The hammer hangs from the arm on two fixed 70 mm pins. On one side of the bracket, each pin's end needs a part that supports it and also anchors its keeper.

- The bracket's wall there is 40 mm of S355 plate. A thrust washer, 130 mm across, runs on the inner side, where the part ends flush with the wall.
- The keeper is a plate of 90 × 35 × 10 mm that lies flat on the outer end face and in a slot of the pin. Its two M12 bolts stand 47 mm from the pin's axis and 30 mm to each side of the middle.
- The pin's load is shared by both walls: up to an estimated 140 kN on this side.
- The hammer strikes some 465 times a minute.

Numbers: 80 a year, for 40 machines.

Blows make two demands here: low pressure on the pin, and threads deep enough to stay tight.

A ring 60 mm long gives 140,000 / (70 × 60) = 33 MPa; the 40 mm wall alone would have 50. The ring ends 20 mm outside the wall, so the keeper lies on a clean machined face, clear of the ring seam.

The bolts stand 56 mm from the axis. With 150 mm outside diameter, about 13 mm of metal is left beyond each M12 thread and 15 mm toward the bore. The threads are 24 mm deep, two diameters, and blind, so dust cannot enter from behind. The inner end covers the whole 130 mm washer.

It is turned from hollow S355 bar and welded into the wall. The 70 mm bore and the faces are finished after that, in line with the ring opposite.

The model, in CadQuery:

```python
"""Adapter keeper ring."""

import math
import cadquery as cq

EDGE = 1  # lead-in on bores and shaft ends
FORK = 150
KEEPER_PITCH = 60
KEEPER_EDGE = 20
KEEPER_BITE = 8
ADAPTER_RING = 60


def tapped(d, thread, pitch):
    """A blind thread, drilled three pitches further."""
    r = (d - pitch) / 2
    depth = thread + 3 * pitch
    return (
        cq.Workplane("XZ")
        .polyline([
            (0, 0),
            (d / 2, 0),
            (d / 2, -thread),
            (r, -thread),
            (r, -depth),
            (0, -depth - r / math.tan(math.radians(59))),
        ])
        .close()
        .revolve(360, (0, 0), (0, 1))
    )


def keeper_holes(d):
    """Where the two bolts of a keeper stand beside a pin."""
    return [(way * KEEPER_PITCH / 2, d / 2 - KEEPER_BITE + KEEPER_EDGE) for way in (-1, 1)]


d = 70
length = ADAPTER_RING

result = (
    cq.Workplane("XY")
    .circle(FORK / 2)
    .circle(d / 2)
    .extrude(length)
    .faces("|Z")
    .edges()
    .chamfer(EDGE)
)

hole = tapped(12, 24, 1.75)
for x, y in keeper_holes(d):
    result = result.cut(hole.translate((x, y, length)))
```
